In a vacuum robot's motor, the rotor turns in vacuum while the stator stays in air. Design the still wall between them. Depths are measured from the step at the top of the upper bore.

1. Upper seat: a bore of Ø115.7 mm, from 0 to 6 mm deep.
2. Lower seat: a bore of Ø115.7 mm, from 99 mm to its floor at 106 mm.
3. Stator: bore Ø116 mm, from 16 to 86 mm.
4. Rotor: Ø113 mm over the same length, turning at up to 240 degrees a second. It must never touch the wall.
5. Air at 1 bar presses from outside; inside is vacuum.
6. Both ends must be tight without a seal that wears.
7. The wall must disturb the motor's field as little as possible.

We need 160 a year.

Between rotor and stator there is 1.5 mm on each side. I give 0.8 mm of it to the wall: outside Ø115.6, inside Ø114 mm. That leaves 0.2 mm to the stator and 0.5 mm to the rotor, which is the one that moves.

Outside pressure could buckle so thin a tube. For the free 93 mm between the seats, 0.92 E (t/r)^2.5 / (L/r) gives about 2.5 MPa. The atmosphere is 0.1 MPa, so there is ample reserve for an untrue shape.

The material is 304 stainless. It is hardly magnetic, and it conducts far worse than aluminium, so the moving field drives smaller eddy currents in it.

From step to floor there are 106 mm. A can of that length would have no end play, and one that comes out 0.1 mm long would hold the parts with the two seats apart. So it is 105.8 mm long, within 0.1 mm either way. It stands against the step, and epoxy fills the 0.1 to 0.3 mm left at the floor. Both ends are bonded with vacuum epoxy, in a gap of 0.05 mm over 6 and 6.8 mm of length. It is a plain sleeve without flanges, turned thin from tube.

CAD program (CadQuery, mm):

```python
"""Vacuum can. The thin wall between the stator, in air, and the rotor, in vacuum; both ends are bonded in with vacuum epoxy. The step at the top of the upper bore lies on z = -12, and depths run from it toward -z."""

import cadquery as cq

DRIVE_CASE_H = 114
CAN_D = 115.6
CAN_WALL = 0.8
END_PLAY = 0.2  # between the can and the lower seat's floor, filled with epoxy; the can's length is held within 0.1 either way

DRIVE_WEB = 14

can_bottom = -DRIVE_CASE_H - 4 + END_PLAY
can_top = -DRIVE_WEB + 2

can = (
    cq.Workplane("XY", origin=(0, 0, can_bottom))
    .circle(CAN_D / 2)
    .circle(CAN_D / 2 - CAN_WALL)
    .extrude(can_top - can_bottom)
)

result = can
```
